A robot finger's joint turns in a two-piece fork. This is the undriven side, and the joint's cable must pass through it. Origin on the joint axis, z along it, y toward the next link.
- Joint housing: round end of 9.6 mm radius, lower face z -6.6, with a 4.97 mm stub down to z -7.9. Behind y -4.3 the housing goes deeper, to z -11. It is 14.2 mm wide at that step, and its flanks slope out to the full 19.2 mm at y -9.8.
- Bush on the stub: 5 × 6 × 1.3 mm, 230 N at most.
- Next link: face at y 13.8, M1.6 threads at x ±7.9, z -7.9, and a 3.94 mm pilot, 0.8 mm high, at z -1.
- The fork's driven half fills y 9.9 to 12 above z -4.57, and y 12 to 13.8 above z 2.53.
- Cable: 1.9 mm, arriving at y -5.8, z -9.3, and leaving into the next link near z -7. A soft sleeve, 2.6 × 2 mm, holds it.
- Swing: 90° each way.
- 3,000 a year.

If the cable went round the joint, every swing would pull it. Led across the axis it keeps nearly the same length, so the cheek is slotted right through: 2 mm high, from its free end to y 8.8. That leaves an inner leaf of 1.5 mm, which holds the bush, and an outer one of 0.7 mm, which only covers the wires. Thin leaves under load call for 7075, and both cheek and slot are simple to mill.

The bush sits in a blind seat 1.2 mm deep, with 0.3 mm left to the slot, so its grease stays off the cable. The arm is 7.4 mm wide at the axis and keeps 0.6 mm from the deeper part of the housing. Where it widens to the foot, 0.34 mm is left to the housing's sloping flank at full swing.

At the foot it widens to 19.2 mm for the two screws. A 1.8 mm plate rises behind the driven half and takes the next link's pilot, which lines up the fork. The sleeve sits where the slot ends and the cable starts to bend.

The part in build123d (millimetres):

```python
"""Idler cheek. The joint's cable crosses the axis in the slot of this cheek, and so hardly changes its length."""

from math import atan2, degrees, dist
from build123d import *

def heading(a, b):
    return degrees(atan2(b[1] - a[1], b[0] - a[0]))


LINK = 38.8
HALF, REACH, SIDE = 9.6, 25, 11
SEAM = 2.5
BOLT = 7.9
PILOT_D = 4
PILOT_Z = -1
LEAD_IN = 0.3
SMALL_LEAD_IN = 0.2
WINDOW_HIGH = -5.4
IDLER_BUSH, IDLER_BUSH_Z = (5, 6, 1.3), -8  # bore, seat, length
FORK = LINK - REACH
PLATE_Y, LAP_Y, LAP_Z, FORK_BEVEL = 9.9, 12, -4.6, 1
IDLER_R = 3.7
IDLER_Z = -6.8
NOTCH_D, FORK_GRIP = 3.4, 1.5
SLOT_LOW, SLOT_HIGH, SLOT_Y, TUNNEL_Y, TUNNEL_W = -10.3, -8.3, 8.8, 10.8, 5.8  # cable way; at 90 degrees the cable bends on about 9 mm
SLEEVE_D = 2.6
CLEAR = {1.6: 1.8, 2: 2.2, 2.5: 2.7, 3: 3.4}
X, Y, Z = Vector(1, 0, 0), Vector(0, 1, 0), Vector(0, 0, 1)
CUT = Mode.SUBTRACT
ON_END = (Align.CENTER, Align.CENTER, Align.MIN)


def facing(point, direction):
    return Plane(origin=point, z_dir=direction).location


def prism(sketch, axis, start, end, mode=Mode.ADD):
    """Extrudes a sketch drawn in (y, z), (x, z) or (x, y) along X, Y or Z."""
    plane, direction = {"X": (Plane.YZ, X), "Y": (Plane.XZ, Y), "Z": (Plane.XY, Z)}[axis]
    extrude(Pos(direction * start) * plane.location * sketch, amount=end - start, dir=direction, mode=mode)


def rectangle(u0, u1, v0, v1, radius=0, bevel=0):
    with BuildSketch() as s:
        with Locations(((u0 + u1) / 2, (v0 + v1) / 2)):
            Rectangle(u1 - u0, v1 - v0)
        if radius:
            fillet(s.vertices(), radius)
        if bevel:
            chamfer(s.vertices(), bevel)
    return s.sketch


def outline(*corners):
    """A polygon; a third number rounds that corner."""
    with BuildSketch() as s:
        with BuildLine():
            Polyline(*[c[:2] for c in corners], close=True)
        make_face()
        for c in corners:
            if len(c) == 3:
                fillet(s.vertices().sort_by_distance((*c[:2], 0))[0], c[2])
    return s.sketch


def symmetric(*side):
    return outline(*side, *[(-c[0], *c[1:]) for c in side[::-1]])


def track(width, *points):
    with BuildSketch() as s:
        for a, b in zip(points, points[1:]):
            with Locations(((a[0] + b[0]) / 2, (a[1] + b[1]) / 2)):
                SlotCenterToCenter(dist(a, b), width, rotation=heading(a, b))
    return s.sketch


def block(x0, x1, y0, y1, z0, z1, mode=Mode.ADD):
    prism(rectangle(x0, x1, y0, y1), "Z", z0, z1, mode)


def boss(point, direction, d, length, mode=Mode.ADD):
    with Locations(facing(point, direction)):
        Cylinder(d / 2, length, align=ON_END, mode=mode)


def bore(point, direction, d, depth, lead_in=0):
    boss(point, direction, d, depth, CUT)
    if lead_in:
        with Locations(facing(point, direction)):
            Cone(d / 2 + lead_in, d / 2 - lead_in, 2 * lead_in, align=ON_END, mode=CUT)


def fork_screw_notches(z):
    for x in (-BOLT, BOLT):
        prism(track(NOTCH_D, (x, z), (2 * x, z)), "Y", -HALF, FORK - FORK_GRIP, CUT)
        bore((x, FORK, z), -Y, CLEAR[1.6], FORK_GRIP)
    prism(rectangle(-HALF, HALF, -SIDE, SIDE, bevel=FORK_BEVEL), "Y", -HALF, FORK, Mode.INTERSECT)


CABLE_Z = (SLOT_LOW + SLOT_HIGH) / 2

with BuildPart() as p:
    with BuildSketch(Plane.XY.offset(-SIDE)):
        Circle(IDLER_R)
        add(symmetric((IDLER_R, 0), (IDLER_R, 7.2, 2.5), (HALF, PLATE_Y), (HALF, FORK)))
    extrude(amount=SIDE + IDLER_Z)
    chamfer([e for e in p.edges().group_by(Axis.Z)[0] if e.center().Y < FORK - 0.1], LEAD_IN)
    block(-HALF, HALF, PLATE_Y, FORK, IDLER_Z, LAP_Z)
    block(-HALF, HALF, LAP_Y, FORK, IDLER_Z, SEAM)
    fork_screw_notches(-BOLT)
    block(-HALF, HALF, -HALF, SLOT_Y, SLOT_LOW, SLOT_HIGH, CUT)
    prism(rectangle(-TUNNEL_W / 2, TUNNEL_W / 2, SLOT_LOW, WINDOW_HIGH, 0.85), "Y", TUNNEL_Y, FORK, CUT)
    bore((0, FORK, CABLE_Z), -Y, SLEEVE_D, FORK - SLOT_Y)
    bore((0, 0, IDLER_Z), -Z, IDLER_BUSH[1], IDLER_Z - IDLER_BUSH_Z, SMALL_LEAD_IN)
    bore((0, FORK, PILOT_Z), -Y, PILOT_D, FORK - LAP_Y, LEAD_IN)

result = p.part
```
